Each thigh cuff of our exoskeleton is a stiff half shell, closed by two straps. Loose straps collapse and have to be fished out from behind the leg, so I want something in each strap that keeps it standing in a curve. The wearer must still be able to bend it open by hand, flat at worst, and have it spring back every time.

It starts at a 4 mm rivet on one lip of the shell, 10 mm from the lip's end, and reaches round toward the other lip, 178 mm across. Felt 36 mm wide and 1.5 mm thick is glued inside it, and 25 mm webbing outside. The webbing goes on to the buckle and takes the pull. Sweat gets everywhere. Eight a year.

Springing back from flat is what counts here, so I use stainless spring strip, type 301, which also stands the sweat. Bending a 0.5 mm strip straight from a 90.5 mm radius costs 190,000 × 0.5 / (2 × 90.75) = 520 MPa, well inside what hard-rolled 301 takes. Double the thickness would double that stress and make it eight times as stiff to the hand.

The radius is half of the 178 mm span plus the felt. The curve covers 165°, not the full half circle, so the end stays short of the buckle. With its straight ends the strip is 285 mm long.

It is 35 mm wide, so the felt stands out 0.5 mm at each edge, and the 25 mm webbing lies well within it. One 4.2 mm hole takes the rivet. Laser cutting and rolling need no die for eight pieces, and polishing rounds the edges next to the leg.

The model, in CadQuery:

```python
"""Thigh hoop."""

import math
import cadquery as cq

RIVET_HOLE = 4.2
CUFFS = {
    "upper arm": (22, 35, 100, (-32, 32)), "forearm": (22, 28, 100, (-32, 32)), "thigh": (26, 63, 150, (-54, 54)),
    "shank": (26, 43, 134, (-47, 47)), "ankle": (27, 29, 44, (0,)),
}
CUFF_LIP = 20
BAND_T = 2
BAND_W = 36
HOOP_T = 0.5


def riveted_strip(width, thickness, path):
    """A strip whose origin is its rivet on one lip of the cuff; on the thigh that is the front lip."""
    lip, (angle, radius), end = path
    turn = math.radians(angle)
    centre = radius + thickness

    def place(r, a, along=0):
        return (lip + r * math.sin(a) + along * math.cos(a), centre - r * math.cos(a) + along * math.sin(a))

    return (
        cq.Workplane("XZ")
        .moveTo(-CUFF_LIP / 2, 0)
        .lineTo(lip, 0)
        .threePointArc(place(centre, turn / 2), place(centre, turn))
        .lineTo(*place(centre, turn, end))
        .lineTo(*place(radius, turn, end))
        .lineTo(*place(radius, turn))
        .threePointArc(place(radius, turn / 2), (lip, thickness))
        .lineTo(-CUFF_LIP / 2, thickness)
        .close()
        .extrude(width / 2, both=True)
        .edges().filter(lambda e: e.Length() < 2 * thickness)
        .fillet(3)
        .cut(cq.Workplane("XY").circle(RIVET_HOLE / 2).extrude(thickness))
    )


def band_path(limb, over=0):
    flat, radius = CUFFS[limb][:2]
    return [CUFF_LIP / 2, (120 if limb in ("shank", "ankle") else 165, flat + radius + over), 4]


def band_thickness(limb):
    return BAND_T - HOOP_T if limb == "thigh" else BAND_T


def hoop_layout():
    """Spring strip: with the strap unbuckled, a hand bends it open to let the thigh in and out."""
    return riveted_strip(BAND_W - 1, HOOP_T, band_path("thigh", band_thickness("thigh")))


result = hoop_layout()
```
